Where five cables and an air hose come out of a robot's turret wall and turn into a conduit, they need a guard against passing hands and hoses. Work from the middle of two M6 threads, 36 mm apart and in a line square to the cables' run, on a 60 mm round pad that stands 2 mm off the wall. Along the wall from there, the cable hole is 56 across and centred at 65. The conduit's end fitting, 56 across, begins at 158, with its axis 38 mm off the pad, and its clamp starts at 200. The guard carries nothing but an accidental touch, say 20 N at its far end. The hall is dusty. 300 a year.

The guard has to stand off the wall over the cables and stay open at the sides, so it is a Z: foot, riser and roof, from 2 mm S235 with two bends.

The foot takes two 6.6 mm holes. The riser stands at 24 to 26 mm, which leaves 11 mm before the cable hole starts. The roof's underside is 68 off the pad, 2 mm over the end fitting. It runs to 196, so it reaches over the gap in the cables and the first part of the fitting but stops 4 mm short of the clamp, which can be opened with the guard in place. The width is 84.

The roof is closed. A 65 x 54 window from 50 to 115 would lie right over the cables as they leave their hole, so fingers or a hose's end could still get at them.

The weak place is the riser, 84 wide, where 20 N at a lever of 171 mm gives about 61 MPa. That is fine for a touch, but a hard knock would bend it. With the window, the strips beside it would be weaker still: 20 N at 146 mm would give about 146 MPa there. The guard is painted black.

The model, in CadQuery:

```python
"""Harness cover."""

import cadquery as cq


def grid(us, vs):
    return [(u, v) for u in us for v in vs]


CLEAR = {3: 3.4, 4: 4.5, 5: 5.5, 6: 6.6, 8: 9, 10: 11, 12: 13.5, 16: 18, 20: 22}
BRACKET_HOLES = grid([-88], (-18, 18))
HOOD = (-22, -42, 196, 42)
HOOD_T = 2
HOOD_STEP = 26
HOOD_RISE = 70
HOOD_SCREWS = [(0, v) for _, v in BRACKET_HOLES]


(x0, y0, x1, y1), t, x, z = HOOD, HOOD_T, HOOD_STEP, HOOD_RISE
cover = (
    cq.Workplane("XZ", origin=(0, y1, 0))
    .moveTo(x0, 0)
    .lineTo(x - 2 * t, 0)
    .tangentArcPoint((x, 2 * t), relative=False)
    .lineTo(x, z - 2 * t)
    .tangentArcPoint((x + t, z - t), relative=False)
    .lineTo(x1, z - t)
    .lineTo(x1, z)
    .lineTo(x + t, z)
    .tangentArcPoint((x - t, z - 2 * t), relative=False)
    .lineTo(x - t, 2 * t)
    .tangentArcPoint((x - 2 * t, t), relative=False)
    .lineTo(x0, t)
    .close()
    .extrude(y1 - y0)
)
screws = cq.Workplane("XY").pushPoints(HOOD_SCREWS).circle(CLEAR[6] / 2).extrude(t)

result = cover.cut(screws)
```
